- Shields the back of a display board in a fume extractor while the filter case is lifted in and out close behind it.
- Datum: the front wall's outer face, level with the board's centre; depths run inward, in mm. The wall is 1.2 thick.
- Board: 140 x 100, its back at depth 11.6; screw heads stand 2.4 above that.
- Two M3 threaded posts at x ±80, level with the centre, end at depth 18.
- A lip above the board reaches depth 20 and keeps the passing case from coming closer; the cover should stay behind it.
- A 4 mm cable comes up from below to a plug near the board's lower left corner.
- Load: a knock from a 4 kg case. Dry air; 5 V only.
- 3,000 a year.

A shallow U is enough, because the knocks come from behind and the cable needs the lower side open. The back is 180 x 116 mm and overlaps the board by 20 mm at each end and 8 mm above and below.

It rests on the two posts at depth 18 and, being 1.21 mm thick, ends at 19.2, just behind the lip. That leaves 4 mm over the board's screw heads. Only the two screw heads stand further in, 1.6 mm past the lip. A centred case clears them by about 15 mm, but one held against the lip can touch them.

The two legs are 17 mm high and stop 1 mm short of the wall, so the cover seats on its posts and not on its edges. Pushed hard near its upper or lower edge, the cover rocks on the posts until the legs meet the wall. Midway between the posts the legs don't help, as they stand outside them and lift. There the sheet works as a beam of 160 mm span: 100 N bends it by about 2.4 mm, within the 4 mm over the screw heads.

Galvanised steel needs no paint inside the cabinet. It is laser-cut and bent twice. The screw holes are 3.8 mm, for scatter between the posts.

CAD program (CadQuery, mm):

```python
"""Display cover. z = 0 is its face toward the filter case, at depth 19.2; the legs point to -z, toward the front wall."""

import cadquery as cq

SHEET = 1.21
BEND_R = 1.5
M3_HOLE = 3.4
COVER, COVER_POST, COVER_SCREWS = (180, 116), 18, [(-80, 0), (80, 0)]

length, width = COVER
height = COVER_POST - 1

inside = (
    cq.Workplane("XY", origin=(0, 0, -height))
    .box(length - 2 * SHEET, width, height - SHEET, centered=(True, True, False))
    .edges("|Y and >Z")
    .fillet(BEND_R)
)

result = (
    cq.Workplane("XY", origin=(0, 0, -height))
    .box(length, width, height, centered=(True, True, False))
    .edges("|Y and >Z")
    .fillet(BEND_R + SHEET)
    .cut(inside)
    .faces(">Z")
    .workplane(origin=(0, 0, 0))
    .pushPoints(COVER_SCREWS)
    .hole(M3_HOLE + 0.4)
)
```
